Three gear drives in a wet-mopping floor robot, two for wheels and one for a brush roller, should share a single output shaft: 150,000 a year. Datum: the gear case's motor face, z into the case.

- It runs in a sintered bush with a 6.00 mm bore, z -1.3 to 2.7, and must keep that bush from creeping inward. Its tail runs in a 6.17 mm plastic bore from z 11.5 to 15.5.
- A nylon gear, 4 mm wide and with a 5.90 mm bore, is pressed on from z 7.3 to 11.3.
- Between z 2.9 and 6.9 another gear's teeth pass 4.0 mm from the axis.
- The wheel has a 4.72 mm square socket, z -11 to -4.6, and the roller a 4.9 mm one, z -11.6 to -5.2. These are the sizes at the mouths; both narrow by 0.13 mm toward their floors. An M2.5 x 5 screw holds the wheel through a 2 mm web.
- Torque reaches 0.38 N m. A tread on the robot puts 300 N on the wheel, at z -9.

At this number a headed blank beats turning from bar, as little metal is cut. Wet floors call for stainless steel, and 304 can be cold-headed.

Bending decides the diameter. At the bush's edge the tread gives 300 N x 7.7 mm on a 5.97 mm section, or 110 MPa. The 0.38 N m puts only about 19 MPa of shear in the square.

The square is 4.6 mm across flats and 6.4 long, with its corners cut to a 5.77 mm circle so that they pass through the bush. It takes the torque in both sockets; the M2.5 thread in its end only keeps the wheel on. The wheel's socket is 4.59 mm at its floor, so the screw draws the square's tip into a grip of 0.01 mm.

A collar, 7.3 mm across, fills z 2.9 to 7.3. One face stops the gear, the other traps the bush with 0.2 mm of play, and its edge clears the passing teeth by 0.3 mm. The gear's seat has a straight knurl for the press fit: 30 ridges, 6.12 mm across, from z 7.5 to 11.1. A plain seat, only 0.07 mm over the gear's bore, would need a lasting pressure of nearly 9 MPa to pass 0.38 N m at a friction of 0.2, and damp nylon creeps below that. The ridges stand 0.075 mm proud and take the torque at about 16 MPa on their flanks. Only the bush's journal is ground.

The model, in build123d:

```python
"""Output shaft. Its square drives a wheel or the roller; a wheel's screw carries no torque."""

import math
from build123d import *

DRAFT = 0.6
CASE_RIM = 12.4
LOW_PLANE = 2.9
HIGH_PLANE = 7.3
FACE = 4
KNURL = 0.15
JOURNAL_D = 5.97
COLLAR_D = 7.3
SQUARE = 4.6
SQUARE_ROOT = -4.6
SQUARE_END = -11
SHAFT_TAP = 4.5
ALONG_Y = Plane.XZ  # sketched in x and z; its normal is -y


def rect(x0, x1, y0, y1, r=0):
    with BuildSketch() as sketch:
        with Locations(((x0 + x1) / 2, (y0 + y1) / 2)):
            Rectangle(abs(x1 - x0), abs(y1 - y0))
        if r:
            fillet(sketch.vertices(), r)
    return sketch.sketch


def patch(centre, length, width, r=0):
    return rect(centre[0] - length / 2, centre[0] + length / 2, centre[1] - width / 2, centre[1] + width / 2, r)


def disc(d, centre=(0, 0)):
    with BuildSketch() as sketch:
        with Locations(centre):
            Circle(d / 2)
    return sketch.sketch


def outline(*corners):
    """A polygon; a third number rounds that corner."""
    with BuildSketch() as sketch:
        Polygon(*[corner[:2] for corner in corners], align=None)
        for x, y, r in (corner for corner in corners if len(corner) > 2):
            fillet(sketch.vertices().sort_by_distance((x, y, 0))[0], r)
    return sketch.sketch


def prism(sketch, start, end, draft=DRAFT, plane=Plane.XY):
    """The sketch extruded from start to end, narrowing by the draft on its way."""
    solids = []
    for face in sketch.faces():
        face, way = face if face.normal_at().Z > 0 else -face, Vector(0, 0, abs(end - start))
        solid = Solid.extrude_taper(face, way, draft) if draft else Solid.extrude(face, way)
        solids.append(plane.location * Pos(0, 0, start) * (solid if end > start else solid.mirror(Plane.XY)))
    return solids[0] if len(solids) == 1 else Compound(solids)


def cones(points, d, start, end, draft=DRAFT, plane=Plane.XY):
    """Round posts from start to end, d across at the end."""
    way, length = plane.z_dir * math.copysign(1, end - start), abs(end - start)
    feet = [Plane(plane.from_local_coords((x, y, start)), z_dir=way) for x, y in points]
    wider = length * math.tan(math.radians(draft))
    return [Solid.make_cone(d / 2 + wider, d / 2, length, foot) if draft else Solid.make_cylinder(d / 2, length, foot) for foot in feet]


def ring(profile, first=-180, last=180):
    """A profile in radius and height, revolved from one bearing to another."""
    return Solid.revolve((Rot(0, 0, 180 + first) * ALONG_Y.location * profile).face(), last - first, Axis.Z)


def pocket(sketch, start, end, draft=DRAFT, plane=Plane.XY):
    add(prism(sketch, start, end, draft, plane), mode=Mode.SUBTRACT)


def holes(points, d, start, end, draft=0, plane=Plane.XY):
    add(cones(points, d, start, end, draft, plane), mode=Mode.SUBTRACT)


def shaft_profile(stock=0):
    """stock: what is left on the bush's journal for grinding."""
    r, collar, top, end = JOURNAL_D / 2, COLLAR_D / 2, CASE_RIM + 2.8, JOURNAL_D / 2 - 0.1
    return [(0, SQUARE_END), (end - 0.3, SQUARE_END), (end, SQUARE_END + 0.3), (end, SQUARE_ROOT), (r + stock, SQUARE_ROOT), (r + stock, LOW_PLANE), (collar, LOW_PLANE), (collar, HIGH_PLANE),
            (r, HIGH_PLANE), (r, top - 0.4), (r - 0.4, top), (0, top)]


with BuildPart() as shaft:
    add(ring(outline(*shaft_profile())))
    ridge = outline((JOURNAL_D / 2 - 0.1, -0.2), ((JOURNAL_D + KNURL) / 2, 0), (JOURNAL_D / 2 - 0.1, 0.2))
    add([prism(Rot(0, 0, 12 * k) * ridge, HIGH_PLANE + 0.2, HIGH_PLANE + FACE - 0.2, 0) for k in range(30)])  # the straight knurl bites into the gear's bore
    pocket(disc(10) - patch((0, 0), SQUARE, SQUARE), SQUARE_END, SQUARE_ROOT, 0)
    holes([(0, 0)], 2.5, SQUARE_END, SQUARE_END + SHAFT_TAP)
    holes([(0, 0)], 2.05, SQUARE_END, SQUARE_END + SHAFT_TAP + 1.5)

result = shaft.part
```
